Our mower steers with one driven front wheel, which also twists on the spot up to 90° each way. Design its tyre.

It goes onto a metal drum, measured from the wheel's middle. The drum is 69.4 mm across at +29 and narrows by 0.6° a side toward its closed end, beyond -31. At +29 a separate cover of the same 69.4 mm follows; it is fitted after the tyre and must come off without it. The axle runs 42.5 mm above the ground, and the fork leaves a radius of 45 and a width of 90 free.

The wheel carries about 65 N and drives with up to 2.2 N m on wet grass, slopes and 30 mm edges. It sees sun, mud and -20 to 50 °C. 40,000 a year.

Grip on wet grass and easy twisting pull against each other, so the tread has separate blocks. EPDM stands sun and frost, and is moulded solid: at 65 N there is no need for air.

The tyre is 62 mm wide and 85 across. On a carcass 3 to 4 mm thick over the drum stand three rows of ten six-sided lugs, 5 mm high. The outer rows are turned by half a pitch, so that some lug is always near the ground. Their flanks lean 18°, which sheds mud and frees the mould. A slit, 2.4 wide and 3 deep, splits the middle lugs and gives them edges against side slip.

The bore follows the drum's taper but is 0.8 mm smaller a side. That stretches the rubber by 2.4%, and adhesive secures it. Over the last 3 mm the bore widens to the cover's 69.4 mm, so the cover slips in and out with the tyre in place. Four slides form the tread.

The model, in FreeCAD:

```python
"""Front tyre."""

import math
import FreeCAD as App
import Part
from FreeCAD import Vector


def tan(degrees):
    return math.tan(math.radians(degrees))


FRONT_Z = 42.5
TYRE_R = 37.5
TYRE_HALF = 31
DRUM_R = 34.7
LUGS = 10
LUG_ROW = 18.5
TYRE_GRIP = 0.8  # a side
HUB_FACE = 29

ORIGIN = Vector(0, 0, 0)
AXIS = Vector(0, 0, 1)


def outline(x, z, half, length, inset):
    """A lug's hexagon across the x axis, its sides drawn in by inset."""
    tip = length / 2 - inset * math.hypot(3, half) / half
    h = half - inset
    shoulder = tip - 3 * h / half
    shape = [(-tip, z), (-shoulder, z - h), (shoulder, z - h), (tip, z), (shoulder, z + h), (-shoulder, z + h)]
    points = [Vector(x, py, pz) for py, pz in shape]
    return Part.makePolygon(points + points[:1])


def around(shape, count, first=0):
    return [shape.rotated(ORIGIN, AXIS, first + 360 * k / count) for k in range(count)]


def drum_r(z):
    return DRUM_R - (HUB_FACE - z) * tan(0.6)


def tyre_lug(z, half, length):
    x0, x1 = TYRE_R - 1.6, FRONT_Z + 1
    lug = Part.makeLoft([
        outline(x0, z, half, length, -1.6),
        outline(x1, z, half, length, -1.6 + (x1 - x0) * tan(18)),
    ], True, True)
    # the cylinder's seam is turned away from the lug
    envelope = Part.makeCylinder(FRONT_Z, 80, Vector(0, 0, -40)).rotated(ORIGIN, AXIS, 180)
    return lug.common(envelope)


middle = tyre_lug(0, 6.5, 16).cut(Part.makeBox(50 - (FRONT_Z - 3), 40, 2.4, Vector(FRONT_Z - 3, -20, -1.2)))

profile = [
    (drum_r(-TYRE_HALF) - TYRE_GRIP, -TYRE_HALF),
    (TYRE_R - 0.4, -TYRE_HALF),
    (TYRE_R, 0),
    (TYRE_R, TYRE_HALF),
    (DRUM_R, TYRE_HALF),
    (DRUM_R - TYRE_GRIP, HUB_FACE - 1),
]
points = [Vector(r, 0, z) for r, z in profile]
tyre = Part.Face(Part.makePolygon(points + points[:1])).revolve(ORIGIN, AXIS, 360)

lugs = around(middle, LUGS, -90)
for z in (-LUG_ROW, LUG_ROW):
    lugs += around(tyre_lug(z, 5, 14), LUGS, -90 + 180 / LUGS)

result = tyre.multiFuse(lugs).removeSplitter()
Part.show(result)
```
